We need a housing that hangs a robot's tool drive from the forearm. Datum: wrist pivot, x forward, y up, z toward the levelling rod. The pivot shaft is 50 mm; its head and cap, up to 118 mm across, seat at z = ±92 with six M6 on 92 mm each. Between them swings the forearm, from 60° to 200°: hub 100 mm wide, body 128 mm, its back open 108 mm wide to take in the drive's motor past plumb. The rod's pin stands at (314, 204), face z = 85: 35 x 24 mm spigot, six M6 on 57 mm. The rod pulls up to 20 kN at z = 130. At y = −33, a 206 x 132 mm drive plate centres on x = 175, with M10 screws at ±86 and ±48 and 8 mm dowels at ±90 and 24 mm. Its motor, 100 mm square, rises 210 mm and needs access; payload 120 kg. 16 mm air and signal fittings sit on the far side, as does the conduit's clamp, with one M6 screw at (160, 12). 150 a year.

Two cheeks have to straddle both forearm and motor, so an open box is the natural shape. Sand-cast ductile iron makes it in one piece, with toughness for emergency stops.

The cheeks stand 136 mm apart inside: 4 mm clear of the forearm on each side and 18 mm of the motor. Their ears step in to 110 mm beside the hub and are 37 mm long, to hold the shaft square. Both are bored in line.

The rod pulls well outside the near cheek, so 20 kN at about 54 mm offset tries to fold it with 1.1 kN m. A 12 mm gusset inside runs from the front wall up to the pin's boss. Outside, the cheek has a raised rim round a 12 mm field. The far cheek carries no rod and stays low.

Front wall and rear rib tie the cheeks together. Two milled pads take the drive plate, and a window opens onto the motor.

The part in build123d (millimetres):

```python
"""Wrist housing."""

import functools
import math
from collections import namedtuple
from build123d import *

Bolts = namedtuple("Bolts", "size circle count start length depth")  # metric size, bolt circle, number, first angle, screw length, thread depth
Ring = namedtuple("Ring", "bore outer width")  # a ball bearing or a lip seal


def polar(length, angle):
    return length * math.cos(math.radians(angle)), length * math.sin(math.radians(angle))


LOWER_ARM = 945
LEVER, LEVER_ANGLE = 375, 33  # from the wrist pivot to the rod's pin
FLANGE_X = 175
LEVER_AT = polar(LEVER, LEVER_ANGLE)
DRAFT, POCKET_DRAFT = 1.5, 8
BLEND, SMALL_BLEND = 6, 2.5  # in the inside corners of castings; the small one round low bosses
STOCK = 3  # on cast faces that are machined
LEAD_IN = 0.8
BORE_STOCK = 8  # off a cored bore's diameter
DOWEL_FIT = 0.03
PITCH = {3: 0.5, 4: 0.7, 5: 0.8, 6: 1, 8: 1.25, 10: 1.5, 12: 1.75, 16: 2, 20: 2.5}
CORE_DRILL = {3: 2.5, 4: 3.3, 5: 4.2, 6: 5, 8: 6.8, 10: 8.5, 12: 10.2, 16: 14, 20: 17.5}
PIN_D = 35
PIN_SPIGOT = 24
PIN_SEAT = [(PIN_D, PIN_SPIGOT + 3)]
COLLAR_BOLTS = Bolts(6, 57, 6, 0, 16, 14)
CLIP_SCREW = 26
CLIP_DEPTH = 10
AIR_D = 16
CHEEK_IN = 150
CHEEK_R = 156
BOSS_R = 47
FAR_CHEEK = [(0, 0, CHEEK_R), (156, 176, -70), (45, 215, 40), (-45, 215, 40), (-156, 176, -70), (0, 0, CHEEK_R), (-232, -104, -60), (-300, -205, 40), (-332, -250, 28), (8, -248, 30)]
TURRET_CLIP = (95, -154, 30)  # on the back of the turret's far cheek, not this housing's: the way down its straight, Z, and the conduit's lean to the far side
PIN_DOWEL = 8
ARM_OUTLINE = [(0, 0, 92), (420, 751, 900), (LOWER_ARM, 0, 88), (420, 709, -700)]
ARM_PARTING = -30
ARM_BACK_CLIPS = [(-2, 0, -88), (9.8, 110, -86)]  # the conduit's clamps: the angle on the hollow curve, the way on along the tangent, and Z
FOREARM_CLIPS = [(340, 128, -69), (715, 80, -67)]
WRIST_HALF, WRIST_IN, WRIST_EAR_IN, WRIST_EAR_OUT, WRIST_SEAT = 85, 68, 55, 92, -33  # the levelling rod passes beside the ear when the forearm is fully raised
WRIST_NEAR = [(0, 0, 61), (266, -42, 18), (*LEVER_AT, 56), (-30, 305, -235)]
WRIST_FAR = [(0, 0, 61), (266, -42, 18), (292, 45, 22), (150, 370, -320)]
WRIST_WINDOW = [(134, 66, 14), (284, 66, 14), (312, 128, 10), (246, 158, 20), (208, 156, 20)]
WRIST_RIM, WRIST_FIELD, WRIST_OPENING = 12, 80, ((6, 36), (-30, 30))  # the near cheek is sunk inside a rim; Y and Z spans of the opening in the front wall
WRIST_FRONT = [(246, -29, 4), (289, -29, 4), (317, 52, 5), (303, 56, 5), (284, -1, 8), (246, -1, 4)]
WRIST_AIR, WRIST_SOCKET, WRIST_CLIP = (270, 10), (254, 41), (160, 38, 2 - WRIST_HALF)  # the gripper's air and signals, and the conduit's last clamp, on the far cheek
WRIST_RIB = [(70, -29, 4), (104, -29, 4), (104, -1, 4), (86, -1, 4), (70, -20, 4)]
WRIST_GUSSET_AT, WRIST_GUSSET_ANGLE, WRIST_GUSSET_T = (308, 51), 80, 12
WRIST_GUSSET = [(-2, 14, 2), (130, 62, 2), (130, 74, 2), (-2, 74, 2)]  # the way along it, and Z
WRIST_GUSSET_PLANE = Plane((*WRIST_GUSSET_AT, 0), x_dir=(*polar(1, WRIST_GUSSET_ANGLE), 0), z_dir=(*polar(1, WRIST_GUSSET_ANGLE - 90), 0))
WRIST_SEAL = Ring(50, 80, 8)
WRIST_EAR_SEAT = [(WRIST_SEAL.bore, WRIST_EAR_OUT - WRIST_EAR_IN + 1)]
WRIST_EAR_BOLTS = Bolts(6, 92, 6, 30, 16, 14)
WRIST_PLATE_SCREWS = [(x, y) for x in (86, -86) for y in (48, -48)]
WRIST_PLATE_DOWELS = [(90, 24), (-90, 24)]
WRIST_PLATE_BOLT, DOWEL_DEPTH = Bolts(10, 0, 1, 0, 35, 22), 14


def belt(circles, inset=0):
    """The outline that a belt takes round circles (x, y, r), anticlockwise; a negative r is a hollow curve."""
    circles = [(Vector(x, y), r - inset) for x, y, r in circles]
    normals = [math.atan2((b - a).Y, (b - a).X) - math.acos((r - s) / (b - a).length) for (a, r), (b, s) in zip(circles, circles[1:] + circles[:1])]
    on = lambda k, angle: circles[k][0] + Vector(math.cos(angle), math.sin(angle)) * circles[k][1]
    edges = []
    for k, (_, r) in enumerate(circles):
        turn = (normals[k] - normals[k - 1]) % math.tau - math.tau * (r < 0)
        edges.append(Edge.make_three_point_arc(on(k, normals[k - 1]), on(k, normals[k - 1] + turn / 2), on(k, normals[k])))
        edges.append(Edge.make_line(on(k, normals[k]), on((k + 1) % len(circles), normals[k])))
    return Face(Wire(edges))


def rounded(corners):
    """A polygon of corners (x, y, radius), anticlockwise."""
    circles = []
    for k, (x, y, r) in enumerate(corners):
        back, on = [(Vector(*corners[j % len(corners)][:2]) - Vector(x, y)).normalized() for j in (k - 1, k + 1)]
        centre = Vector(x, y) + (back + on) * (r / abs(on.cross(back).Z))
        circles.append((centre.X, centre.Y, math.copysign(r, on.cross(back).Z)))
    return belt(circles)


def oblong(xs, ys, r):
    return rounded([(xs[0], ys[0], r), (xs[1], ys[0], r), (xs[1], ys[1], r), (xs[0], ys[1], r)])


def about(centre, size):
    return centre - size / 2, centre + size / 2


def disc(at, r):
    return Face(Wire.make_circle(r, Plane((*at, 0))))


def panels(circles, rim, corner, rounds=(), ribs=()):
    """The fields inside an outline's rim, between its bosses (at, r) and its ribs (from, to), with round corners."""
    spared = [disc(at, r + corner) for at, r in rounds] + [belt([(*end, rim / 2 + corner) for end in rib]) for rib in ribs]
    return [Face(field.outer_wire().offset_2d(corner)) for field in belt(circles, rim + corner).cut(*spared).faces() if field.area > 400]


def drafted(face, start, end, edge=0, draft=DRAFT):
    """A face drawn from Z = start to Z = end, narrowing by the draft, with its far edge rounded."""
    way = math.copysign(1, end - start)
    with BuildPart() as body:
        extrude((face if face.normal_at().Z * way > 0 else -face).translate((0, 0, start)), abs(end - start) / math.cos(math.radians(draft)) + 1, taper=draft)
        split(bisect_by=Plane.XY.offset(end), keep=Keep.BOTTOM if way > 0 else Keep.TOP)
        if edge:
            fillet(body.faces().sort_by(Axis.Z)[-1 if way > 0 else 0].edges(), edge)
    return body.part.solid()


def pockets(fields, top, floor):
    """What is sunk into a cast side between its ribs."""
    return [drafted(field, top, floor, 4, POCKET_DRAFT) for field in fields]


def prism(face, low, high):
    return Solid.extrude(face.translate((0, 0, low)), (0, 0, high - low))


def corners_of(profile):
    """A turned profile as points (radius, z), with its chamfers."""
    points = []
    for k, (d, z, *size) in enumerate(profile):
        here = Vector(d / 2, z)
        ways = [(Vector(profile[j % len(profile)][0] / 2, profile[j % len(profile)][1]) - here).normalized() for j in (k - 1, k + 1)]
        points += [(round(p.X, 4), round(p.Y, 4)) for p in ([here + way * size[0] for way in ways] if size and size[0] > 0 else [here])]
    return points


def section(profile):
    return Face(Wire.make_polygon([(r, 0, z) for r, z in corners_of(profile)]))


def spun(profile):
    return Solid.revolve(section(profile), 360, Axis.Z)


def face_at(at, z, way=1):
    """A face that looks along +Z, or with way = -1 along -Z."""
    return Plane((*at, z), x_dir=(1, 0, 0), z_dir=(0, 0, way))


def seat(steps, faced=0):
    """What is cut for a stepped bore under z = 0, with its lead-in, and for the face round it."""
    mouth = steps[0][0] + 2 * LEAD_IN
    top = [(0, STOCK + 1), (max(faced, mouth), STOCK + 1), *[(faced, 0)] * bool(faced), (mouth, 0)]
    walls = [point for (d, depth), above in zip(steps, [LEAD_IN, *(depth for _, depth in steps)]) for point in ((d, -above), (d, -depth))]
    return spun([*top, *walls, (0, -steps[-1][1])])


def drill_depth(size, depth):
    return depth + 3 * PITCH[size]


def drilled(d, depth):
    return spun([(0, 0), (d, 0), (d, -depth), (0, -depth - 0.3 * d)])


def tap_hole(size, depth):
    core, bottom = CORE_DRILL[size], drill_depth(size, depth)
    return spun([(0, 0), (size, 0), (size, -depth), (core, -depth), (core, -bottom), (0, -bottom - 0.3 * core)])


def places(bolts):
    return [polar(bolts.circle / 2, bolts.start + 360 * k / bolts.count) for k in range(bolts.count)]


def tap_circle(bolts):
    return [tap_hole(bolts.size, bolts.depth).translate((*at, 0)) for at in places(bolts)]


def arm_back(angle, along, z):
    """The lower arm's back, at an angle on its hollow curve and a way on along the tangent there."""
    x, y, r = ARM_OUTLINE[-1]
    lean = math.tan(math.radians(DRAFT))
    at = Vector(x, y, z) + Vector(*polar(r - (ARM_PARTING - z) * lean, 90 + angle)) + Vector(*polar(along, angle))
    return Plane(at, x_dir=(*polar(lean, 90 + angle), 1), z_dir=(*polar(1, 90 + angle), -lean))


def cheek_back(down, z, tilt):
    """The back of the turret's far cheek, a way down the straight under its ring, and turned by a tilt."""
    x, y, r = FAR_CHEEK[6]
    angle, lean = math.degrees(math.atan2(y, x) - math.acos((CHEEK_R - r) / math.hypot(x, y))), math.tan(math.radians(DRAFT))
    at = Vector(*polar(CHEEK_R + (z + CHEEK_IN) * lean, angle), z) + Vector(*polar(down, angle + 90))
    return Plane(Plane(at, x_dir=(*polar(-lean, angle), -1), z_dir=(*polar(1, angle), -lean)).location * Rot(0, 0, tilt))


CLIP_SEATS = {"turret": [cheek_back(*TURRET_CLIP)],
              "lower arm": [arm_back(*at) for at in ARM_BACK_CLIPS],
              "forearm": [Plane(at, x_dir=(0, -1, 0), z_dir=(0, 0, -1)) for at in FOREARM_CLIPS],
              "wrist": [Plane(WRIST_CLIP, x_dir=(0, -1, 0), z_dir=(0, 0, -1))]}


def clip_holes(body):
    return [face * tap_hole(6, CLIP_DEPTH).translate((CLIP_SCREW, 0, 0)) for face in CLIP_SEATS[body]]


WRIST_UNDERSIDE = Plane((FLANGE_X, WRIST_SEAT, 0), x_dir=(1, 0, 0), z_dir=(0, -1, 0))
WRIST_PADS = [(about(x, 30), about(0, 120)) for x in (88, -88)]


@functools.cache
def wrist_housing_casting():
    with BuildPart() as housing:
        add([drafted(belt(WRIST_NEAR), WRIST_IN, WRIST_HALF - 2, 5), drafted(belt(WRIST_FAR), -WRIST_IN, 2 - WRIST_HALF, 5)])
        gusset = WRIST_GUSSET_PLANE * prism(rounded(WRIST_GUSSET), *about(0, WRIST_GUSSET_T))
        add([gusset, drafted(disc(LEVER_AT, 37), WRIST_IN + 2, 60, 3), drafted(disc(LEVER_AT, BOSS_R - 3), WRIST_IN + 2, WRIST_HALF + STOCK, 2)])
        fillet(housing.edges(Select.NEW).filter_by_position(Axis.Z, WRIST_IN - 0.1, WRIST_HALF), SMALL_BLEND)
        add([prism(rounded(rib), -WRIST_IN - 2, WRIST_IN + 2) for rib in (WRIST_FRONT, WRIST_RIB)])
        add([WRIST_UNDERSIDE * prism(oblong(xs, ys, 6), -6, STOCK) for xs, ys in WRIST_PADS])
        for way in (1, -1):
            add([drafted(disc((0, 0), 60), way * (WRIST_IN + 2), way * (WRIST_EAR_OUT + STOCK), 2), drafted(disc((0, 0), 48), way * (WRIST_IN + 2), way * WRIST_EAR_IN, 4)])
            fillet(housing.edges(Select.NEW), BLEND)
        add(pockets(panels(WRIST_NEAR, WRIST_RIM, 5, [((0, 0), 72), (LEVER_AT, 62)]), WRIST_HALF + 1, WRIST_FIELD), mode=Mode.SUBTRACT)
        add([drafted(rounded(WRIST_WINDOW), WRIST_HALF, WRIST_IN - 3), Plane.YZ * prism(oblong(*WRIST_OPENING, 14), WRIST_FRONT[-2][0] - 5, WRIST_FRONT[2][0] + 5)], mode=Mode.SUBTRACT)
        add(prism(disc((0, 0), (WRIST_SEAL.bore - BORE_STOCK) / 2), -WRIST_EAR_OUT - 5, WRIST_EAR_OUT + 5), mode=Mode.SUBTRACT)
    return housing.part


with BuildPart() as housing:
    add(wrist_housing_casting())
    with Locations(face_at((0, 0), WRIST_EAR_OUT), face_at((0, 0), -WRIST_EAR_OUT, -1)):
        add([seat(WRIST_EAR_SEAT, 126), *tap_circle(WRIST_EAR_BOLTS)], mode=Mode.SUBTRACT)
    with Locations((*LEVER_AT, WRIST_HALF)):
        add([seat(PIN_SEAT, 2 * BOSS_R), *tap_circle(COLLAR_BOLTS)], mode=Mode.SUBTRACT)
    add([*[prism(disc(at, AIR_D / 2 + 0.25), -WRIST_HALF, -WRIST_IN + 1) for at in (WRIST_AIR, WRIST_SOCKET)], *clip_holes("wrist")], mode=Mode.SUBTRACT)
    with Locations(WRIST_UNDERSIDE):
        add([prism(oblong(xs, ys, 5), 0, STOCK + 1) for xs, ys in WRIST_PADS], mode=Mode.SUBTRACT)
        with Locations(*WRIST_PLATE_SCREWS):
            add(tap_hole(WRIST_PLATE_BOLT.size, WRIST_PLATE_BOLT.depth), mode=Mode.SUBTRACT)
        with Locations(*WRIST_PLATE_DOWELS):
            add(drilled(PIN_DOWEL - DOWEL_FIT, DOWEL_DEPTH), mode=Mode.SUBTRACT)

result = housing.part
```
